A suction cup at each side of a glass lifter's frame hangs on a short arm that is welded to a 50 mm square post. From the post's face, the cup's 10 mm pin crosses the arm at 109 mm, parallel to the glass; the cup's two ears stand astride the arm, 50 mm apart at their roots and, through their draft, 51 mm apart where the arm's flat sides begin, and it rocks 3 degrees until ribs, whose far edge is at 164 mm, touch the arm's underside. For wide sheets an extension tube, 45 mm square, must slide into the arm and be held by an M8 screw, in a DIN 929 weld nut, from the side away from the glass at 72 mm, so the arm sees 981 N at the pin in normal use, square to the glass, and 400 arms are made a year.

Ears 50 mm apart and an extension 45 mm square almost settle the section: a 50 mm square tube with a 2 mm wall leaves a 46 mm bore, so the extension slides in with 1 mm of play. The ears' draft leaves the arm about 0.5 mm on each side.

Strength is no problem. The pull of 981 N at 109 mm gives 107 N m, about 19 MPa in this tube, so plain S235 will do, and it welds readily to the post.

The tube is sawn to 178 mm. That carries it 14 mm past the outer rocking rib, so the rib meets a full flat face and not the tube's edge. A 10.5 mm hole through both side walls lets the pin drop in by hand. On the back, one wall has a 10.5 mm hole, over which a weld nut is set. The nut's centring collar is 10.5 mm across and sits in that hole; a 9 mm hole would pass the M8 screw, but is 1.5 mm too small for the collar and would keep the nut off the wall.

The part in CadQuery (millimetres):

```python
"""Stub."""

import cadquery as cq

TUBE = 50
ARM_WALL = 2
ARM_R = 4
STUB_L = 178
STUB_CUP = 109
STUB_SCREW = 72
PIN_HOLE = 10.5
NUT_HOLE = 10.5  # takes the centring collar of the M8 weld nut, DIN 929

size = TUBE
wall = ARM_WALL
radius = ARM_R
end = STUB_L

bore = (
    cq.Workplane("XY")
    .rect(size - 2 * wall, size - 2 * wall)
    .extrude(end)
    .edges("|Z")
    .fillet(radius - wall)
)
tube = cq.Workplane("XY").rect(size, size).extrude(end).edges("|Z").fillet(radius).cut(bore)

# the pin goes through both walls, the nut's collar only through the one at -y
pin_hole = cq.Workplane("YZ").center(0, STUB_CUP).circle(PIN_HOLE / 2).extrude(size, both=True)
nut_hole = cq.Workplane("XZ").center(0, STUB_SCREW).circle(NUT_HOLE / 2).extrude(size)

result = tube.cut(pin_hole).cut(nut_hole)
```
